The blower's motor has its magnet outside the coils. You are designing the cup that holds the magnet, closes its magnetic circuit and drives the fan wheel.

Depths are from the mounting plate, downwards. The ring magnet has four poles and is 30.95 mm outside, 5 mm high, at depth 3.6 to 8.6. It is glued in, and gives about 0.5 T in the air gap. The coils end at depth 9.8 and lose about 6 W; air arrives from above them and needs a way out. A bush with a 6 mm neck carries the cup, its shoulder at depth 11.6. The fan wheel's hub fits a 34 mm outside diameter and seats on the cup's upper rim at 3.6. Copper fins begin at depth 18.1 (16.8 under the edge).

Speed is 8,600 rpm. The air is dry, the service life five years, and the yearly number 20,000.

Flux has to pass from pole to pole through the cup, so it is magnetic steel: DC01, 1.5 mm thick. The wall is estimated to carry about 1.5 T if the flux spreads over the cup's full height, to be confirmed on the first rotors. At 20,000 a year it is blanked, drawn in one stroke and pierced, then zinc plated against rust.

The outside is 34 mm for the wheel, which leaves a 31 mm bore and a thin film of glue round the magnet. Drawing asks for an inside bottom radius of two thicknesses, 3 mm. The magnet needs 5 mm of straight wall above it. With the floor that makes 9.5 mm overall, and puts the floor's inner face on the bush's shoulder, 1.8 mm below the coils.

Six 3 mm vents on a 20 mm circle let the cooling air out through the floor. The floor's underside stays 5 mm above the fins.

The part in OpenSCAD (millimetres):

```openscad
// Yoke. Its upper rim, at depth 3.6, is on z = 0, and z runs downwards to the floor.

$fn = 96;

BEARING_W = 3;
BEARINGS = [0.3, 4.1];
PRELOAD_L = 1.7;
BUSH_L = 2.8;
BUSH_NECK = 6;
YOKE_D = 34;
YOKE_T = 1.5;
YOKE_R = 3;
YOKE_RIM = 3.6;
VENTS = 6;  // the scroll's pressure drives air over board and coils, and out through these
VENT_D = 3;
VENT_R = 10;
TUBE_L = BEARINGS[1] + BEARING_W;
BUSH_TOP = TUBE_L + PRELOAD_L;
YOKE_H = BUSH_TOP + BUSH_L + YOKE_T - YOKE_RIM;
eps = 0.01;

// Cylinder on z = 0 with its top edge rounded by r
module rounded_cylinder(d, h, r) {
    rotate_extrude()
        hull() {
            square([d / 2, h - r]);
            square([d / 2 - r, h]);
            translate([d / 2 - r, h - r]) circle(r);
        }
}

difference() {
    rounded_cylinder(YOKE_D, YOKE_H, YOKE_R + YOKE_T);
    translate([0, 0, -eps])
        rounded_cylinder(YOKE_D - 2 * YOKE_T, YOKE_H - YOKE_T + eps, YOKE_R);
    translate([0, 0, -eps])
        cylinder(d = BUSH_NECK, h = YOKE_H + 2 * eps);
    for (i = [0 : VENTS - 1])
        rotate(i * 360 / VENTS)
            translate([VENT_R, 0, -eps])
                cylinder(d = VENT_D, h = YOKE_H + 2 * eps);
}
```
